- Fixes a conveyor beam where it crosses a carrying arm at right angles. The beam rests on the arm, so the bracket takes no weight.
- Datum: the edge where the arm's vertical side meets the beam's underside.
- Arm side: one M6 thread, 22 mm below the edge.
- Beam underside: a slot for M6 nuts, running square to the arm.
- Below two of the four brackets: a tie between the arms, parallel to the beam. Its top is 39 mm below the edge, and it reaches to 10 mm from the slot's middle line.
- Forces when a pallet hits its stop: 210 N along the beam and about 230 N lifting it off.
- Both screws must be reachable with a hexagon key, from below or from the side facing away from the arm.
- Four per module makes 800 a year; tooling must pay back within a year.

At 800 a year a casting die of perhaps €12,000 would add €15 to each piece in the first year, so the bracket is milled from 6061 bar. It is a 38 mm cube with the corner opposite the joint's edge cut off at 45°.

A single pocket, 24 mm wide, leaves two 7 mm flanges and a 7 mm wall on each side. It is open below and along the slant, so both M6 heads go in and a key reaches them. Its 5.5 mm corner radii suit an end mill.

Each flange has one 6.6 mm hole, 22 mm from the edge, and at that distance the two screw heads clear each other. Lifting with 230 N at 15 mm from the wall bends the upper flange to about 11 MPa, even without the side walls. Shallow grooves run across both sides.

The part in build123d (millimetres):

```python
"""Corner bracket."""

import math
from build123d import *

RIGHT = (1, 0, 0)
LEFT = (-1, 0, 0)
REAR = (0, 1, 0)
UP = (0, 0, 1)
SIDES = (-1, 1)
CUT = Mode.SUBTRACT
CLEAR = {3: 3.4, 4: 4.5, 5: 5.5, 6: 6.6, 10: 11}
DRILL_POINT = 140
GUSSET, GUSSET_TOE, GUSSET_WALL, GUSSET_SCREW = 38, 8, 7, 22
GUSSET_GROOVES, GUSSET_GROOVE_W, GUSSET_GROOVE_END, GUSSET_GROOVE_DEPTH = (-14, -7, 0, 7, 14), 3, 25, 1


def at(point, way=UP, along=None):
    """A place whose z axis points along `way`, and whose x axis along `along`."""
    return Plane(origin=point, x_dir=along or (REAR if way[0] else RIGHT), z_dir=way).location


def on(way, points):
    """Places on a face that looks along `way`."""
    return Locations(*[at(point, way) for point in points])


def both(size):
    return (-size / 2, size / 2)


def disc(d, z0, z1, mode=Mode.ADD):
    with Locations((0, 0, (z0 + z1) / 2)):
        Cylinder(d / 2, abs(z1 - z0), mode=mode)


def cone(d0, d1, z0, z1, mode=Mode.ADD):
    with Locations((0, 0, (z0 + z1) / 2)):
        Cone(d0 / 2, d1 / 2, z1 - z0, mode=mode)


def drill(d, depth, blind=False):
    disc(d, -depth, 0, CUT)
    if blind:
        cone(0, d, -depth - d / 2 / math.tan(math.radians(DRILL_POINT / 2)), -depth, CUT)


def outline(points):
    """A polygon; a corner's third number is its radius."""
    with BuildSketch() as sketch:
        corners = [p[:2] for p in points]
        area = sum(a[0] * b[1] - a[1] * b[0] for a, b in zip(corners, corners[1:] + corners[:1]))
        Polygon(*(corners if area > 0 else corners[::-1]), align=None)
        for x, y, radius in (p for p in points if len(p) == 3 and p[2]):
            fillet(sketch.vertices().sort_by_distance((x, y, 0))[0], radius)
    return sketch.sketch


def oblong(xs, ys, radius=0):
    return outline([(x, y, radius) for x, y in ((xs[0], ys[0]), (xs[1], ys[0]), (xs[1], ys[1]), (xs[0], ys[1]))])


def slots(points, length, width, angle=0):
    with BuildSketch() as sketch:
        with Locations(*points):
            SlotOverall(length, width, rotation=angle)
    return sketch.sketch


def along_y(sketch, ys, mode=Mode.ADD):
    extrude(Plane.XZ.offset(-min(ys)) * sketch, abs(ys[1] - ys[0]), dir=REAR, mode=mode)


def along_z(sketch, zs, mode=Mode.ADD):
    extrude(Plane.XY.offset(min(zs)) * sketch, abs(zs[1] - zs[0]), dir=UP, mode=mode)


def gusset_outline():
    return outline([(0, 0), (GUSSET, 0), (GUSSET, -GUSSET_TOE), (GUSSET_TOE, -GUSSET), (0, -GUSSET)])


def gusset_pocket():
    return oblong((GUSSET_WALL, GUSSET + 15), both(GUSSET - 2 * GUSSET_WALL), 5.5)


def gusset_grooves():
    """Both ends, as (x, z), of each groove; they run square to the slanted edge."""
    c = math.cos(math.radians(45))
    return [[(c * (run + offset), c * (offset - run)) for run in (abs(offset) - 5, GUSSET_GROOVE_END)] for offset in GUSSET_GROOVES]


with BuildPart() as bracket:
    along_y(gusset_outline(), both(GUSSET))
    along_z(gusset_pocket(), (-GUSSET, -GUSSET_WALL), CUT)
    for a, b in gusset_grooves():
        groove = slots([((a[0] + b[0]) / 2, (a[1] + b[1]) / 2)], math.dist(a, b) + GUSSET_GROOVE_W, GUSSET_GROOVE_W, -45)
        for s in SIDES:
            along_y(groove, (s * GUSSET / 2, s * (GUSSET / 2 - GUSSET_GROOVE_DEPTH)), CUT)
    for way, point in ((UP, (GUSSET_SCREW, 0, 0)), (LEFT, (0, 0, -GUSSET_SCREW))):
        with on(way, [point]):
            drill(CLEAR[6], GUSSET_WALL)

result = bracket.part
```
